Design the seal for one side of a double-acting piston; two are used, 20,000 a year.

Its space is a ring. Inside is a hub 2.2 mm across, outside a honed bronze bore of 4.0 mm in which the seal slides. Measured from the piston's land, the space is 1.6 mm long and ends at a washer 3.5 mm across. The land is 3.94 mm across. The seal is slid on over the hub's open end before the washer is fitted.

- Air comes from the washer's side, 0.2 to 0.7 MPa, proof 1.2 MPa, filtered but not oiled; grease is applied once.
- It must seal at the lowest pressure and rub little: at 0.5 MPa the cylinder has only 1.8 N to spare for all friction.
- Speed up to 500 mm/s, 5 million strokes, -20 to +70 °C.

Low friction and sealing from 0.2 MPa both point to a cup with thin lips that the air itself spreads. Nitrile suits the grease and the temperatures, and the open profile comes out of a two-part mould.

The cup is 1.4 mm wide, 0.2 mm less than its space, so the washer doesn't squeeze it. A notch 0.6 mm deep faces the air and parts two lips. They are moulded to 2.0 mm inside and 4.2 mm outside, so each stands 0.1 mm into what it seals, even before pressure helps. Sliding onto the hub stretches the inner lip by only 10%.

The heel is moulded from 2.3 to 3.7 mm. It therefore stands 0.15 mm clear of the bore, which leaves the rubbing to the lip. The land behind it, 3.94 mm across, supports the whole heel, so little rubber can creep into the gap.

Friction and life remain to be tested.

The part in FreeCAD (millimetres):

```python
"""Piston seal."""

import FreeCAD as App
import Part
from FreeCAD import Vector

BORE = 4
HUB_D = 2.2
PISTON_SEAL_W = 1.4
LIP_L, LIP_PRELOAD, LIP_TIP, LIP_BEVEL = 0.6, 0.1, 0.2, 0.1
INNER_HEEL_PLAY, OUTER_HEEL_PLAY, CUP_ROOT_W = 0.05, 0.15, 0.2
shaft_d = HUB_D
bore_d = BORE
width = PISTON_SEAL_W

inner, outer = shaft_d / 2 - LIP_PRELOAD, bore_d / 2 + LIP_PRELOAD
heel_inner, heel_outer, heel_l = shaft_d / 2 + INNER_HEEL_PLAY, bore_d / 2 - OUTER_HEEL_PLAY, width - LIP_L
middle = (heel_inner + heel_outer) / 2
points = [
    (0, heel_inner), (0, heel_outer), (heel_l, heel_outer),
    (width - 2 * LIP_BEVEL, outer), (width, outer - LIP_BEVEL), (width, outer - LIP_BEVEL - LIP_TIP),
    (heel_l, middle + CUP_ROOT_W / 2), (heel_l, middle - CUP_ROOT_W / 2),
    (width, inner + LIP_BEVEL + LIP_TIP), (width, inner + LIP_BEVEL), (width - 2 * LIP_BEVEL, inner),
    (heel_l, heel_inner),
]
profile = Part.makePolygon([Vector(x, y, 0) for x, y in points + points[:1]])
seal = Part.Face(profile).revolve(Vector(0, 0, 0), Vector(1, 0, 0), 360)

result = seal
Part.show(result)
```
